A desktop robot arm for classrooms turns on a vertical axis, and this part joins the servo in its base to the two-part column above. Measured on that axis from the base's rim, a bearing of 30 mm bore lies from 0 to 7 mm below, the servo's 20 mm horn faces up 11.5 mm below with four M3 threads on a 14 mm circle, and the column's tube, 47.4 mm across with 2 mm walls, starts 8.1 mm above; the column's halves leave a 3 mm gap between bosses for 2.9 mm screws, 17 mm to each side and 17.1 mm up. A flat lead with a 9.4 x 3.9 mm plug must pass up through the joint and coil round the part under the bearing, in a chamber 40 mm across; the servo stalls at 2.9 N m, the arm can tilt the joint as hard, and 3,000 are needed yearly.

The hub has to reach down through the bearing to the horn, and the rim has to carry a tube. I mould both as one piece of PC-ABS and mill the bearing's seat afterwards.

The seat is 30.05 mm across, a light press that tightens as the plastic warms. Below it the hub narrows to 23.4 mm, which leaves the lead room to coil. Its floor is 2.6 mm thick, with four reamed 4 mm holes for shoulder screws. At stall each takes 2.9 / (4 x 0.007) = 104 N, about 10 MPa on the hole's wall. A 10.6 x 5.2 mm window beside the axis passes the plug.

Above, a disc clears the base's rim by 0.4 mm and carries a ring that continues the column's outline. A 4 mm collar centres the tube. Two lugs fill the gap between the column's bosses, so the same screws clamp both halves and the foot. The lugs are 2.8 mm thick at their tips, and draft brings them to 2.88 mm at the screws and 2.97 mm at the lower edge of the larger, 8.6 mm bosses, so the screws can draw the bosses onto them. Tips of 2.94 mm would grow to 3.11 mm at that edge, and hold the halves about 0.1 mm too far apart.

CAD program (CadQuery, mm):

```python
"""Column foot; z = 0 is the base's rim, and z points down into the base."""

import math
import cadquery as cq

JOINT_GAP = 0.4
WALL = 2
DRAFT, LEAST = 0.7, 0.55  # degrees: on walls, and in holes and on seats
SEAM = 0.1  # between the foot's ring and the column's tube
LEAD_IN = 0.4
STOUT_CLEARANCE = 3.2

# The large joint; depths are below the mouth of the barrel that holds the servo.
BORE = 30  # bearing 6806
WIDTH = 7
HORN = 11.5  # depth of the horn's face
HORN_CIRCLE = 14
SHOULDER = 4  # of the horn's screws: it fits a reamed hole, and carries the torque
DRUM = 23.4  # diameter of the hub behind the bearing, which the lead winds on
FLOOR = 2.6  # thickness of the hub at the horn
WINDOW = (10.6, 5.2)  # in the hub, for the lead and its plug: length, width
WINDOW_R = 10.4  # how far off the axis it lies

HUB_PRESS = 0.05  # on a hub's diameter in its inner ring, where warming tightens it
NECK_R = 23.7  # of the base's rim and of the column's tube
COLUMN_RING = 8
INDEX_WIDTH, INDEX_LENGTH, INDEX_DEPTH = 2.5, 4.2, 0.35  # the zero marks on both sides of every joint
LUG = 3  # gap between the column's bosses, which the two lugs fill
COLUMN_COLLAR, COLUMN_LUG_RISE, COLUMN_LUG_Y, COLUMN_LUG_WIDTH = 4, 9, 17, 7


def slope(length, degrees=DRAFT):
    return abs(length) * math.tan(math.radians(degrees))


def turned(*profile):
    """A body of revolution about z from (radius, z) corners."""
    return cq.Workplane("XZ").polyline(profile).close().revolve(360, (0, 0, 0), (0, 1, 0))


def index_marks(z, radius, length=INDEX_LENGTH):
    """Round-ended zero marks on a barrel, open toward its end at z."""
    floor, start, end = radius - INDEX_DEPTH, z - length, z + length
    slots = (
        cq.Workplane("XZ", origin=(0, 0, z))
        .rect(INDEX_WIDTH, 2 * length)
        .extrude(radius + 4, both=True)
        .edges("|Y")
        .fillet(INDEX_WIDTH / 2 - 0.05)
    )
    grow = slope(length + 1)
    core = turned((0, end + 1), (floor - grow, end + 1), (floor + grow, start - 1), (0, start - 1))
    return slots.cut(core)


def hub_outline(wall=0.0):
    """The hub as (radius, z) corners, or with wall its hollow; z = 0 is the mouth of the barrel that it runs in."""
    r, drum = (BORE + HUB_PRESS) / 2 - wall, DRUM / 2 - wall * 0.7
    start, tip = -JOINT_GAP - 1 - wall, HORN - wall * FLOOR / WALL
    seat = WIDTH - wall * 0.9
    draft = DRAFT if wall else 0  # the seat is milled straight
    return [(0, start), (r + slope(seat - start, draft), start), (r, seat - LEAD_IN), (r - LEAD_IN, seat),
            (drum, seat + 0.3), (drum - slope(tip - seat), tip), (0, tip)]


def hub_window():
    """For the lead; its plug passes beside a lead that lies there already."""
    length, width = WINDOW
    start, end = HORN + 1, -JOINT_GAP - WALL - 1
    grow = slope(end - start)
    small = cq.Sketch().rect(length, width).vertices().fillet(1).reset()
    large = cq.Sketch().rect(length + 2 * grow, width + 2 * grow).vertices().fillet(1 + grow).reset()
    return (
        cq.Workplane("XY", origin=(0, WINDOW_R, start))
        .placeSketch(small, large.moved(cq.Location(cq.Vector(0, 0, end - start))))
        .loft(ruled=True)
    )


def horn_holes():
    """The reamed holes for the horn's screws."""
    return (
        cq.Workplane("XY", origin=(0, 0, HORN - FLOOR - 0.5))
        .polarArray(HORN_CIRCLE / 2, 45, 360, 4)
        .circle(SHOULDER / 2)
        .extrude(FLOOR + 1.5)
    )


def foot_ring(radius, height, bore):
    """A foot's disc and outer ring."""
    face = -JOINT_GAP
    return turned((0, face), (radius - slope(height), face), (radius, -height), (bore, -height), (bore - slope(height), face - WALL), (0, face - WALL))


def collar(radius, height, length):
    """The part of a foot that stands inside the tube."""
    r, end = radius - WALL - 0.1, -height - length
    return turned((r - 1.9, -1), (r + 0.5, -1), (r + 0.5, -height), (r, -height), (r - slope(length), end + LEAD_IN), (r - LEAD_IN, end), (r - 1.6, end))


def column_lug(side):
    tip = -COLUMN_RING - SEAM - COLUMN_LUG_RISE - 4.4
    rise = -1 - tip
    grow = slope(rise, LEAST)  # still under LUG at the bosses' lower edge
    return (
        cq.Workplane("XY", origin=(0, side * COLUMN_LUG_Y, tip))
        .rect(LUG - 0.2, COLUMN_LUG_WIDTH)
        .workplane(offset=rise)
        .rect(LUG - 0.2 + 2 * grow, COLUMN_LUG_WIDTH + 2 * grow)
        .loft(ruled=True)
    )


def column_lug_holes():
    z = -COLUMN_RING - SEAM - COLUMN_LUG_RISE
    return (
        cq.Workplane("YZ")
        .pushPoints([(-COLUMN_LUG_Y, z), (COLUMN_LUG_Y, z)])
        .circle(STOUT_CLEARANCE / 2)
        .extrude(LUG, both=True)
    )


def make_column_foot():
    return (
        foot_ring(NECK_R, COLUMN_RING, NECK_R - WALL)
        .union(collar(NECK_R, COLUMN_RING, COLUMN_COLLAR))
        .union(column_lug(-1))
        .union(column_lug(1))
        # The horn is the hub's only stop, so that nothing pulls or pushes the servo's shaft.
        .union(turned(*hub_outline()))
        .cut(turned(*hub_outline(WALL)))
        .cut(horn_holes())
        .cut(hub_window())
        .cut(column_lug_holes())
        .cut(index_marks(-JOINT_GAP, NECK_R - slope(COLUMN_RING)))
    )


result = make_column_foot()
```
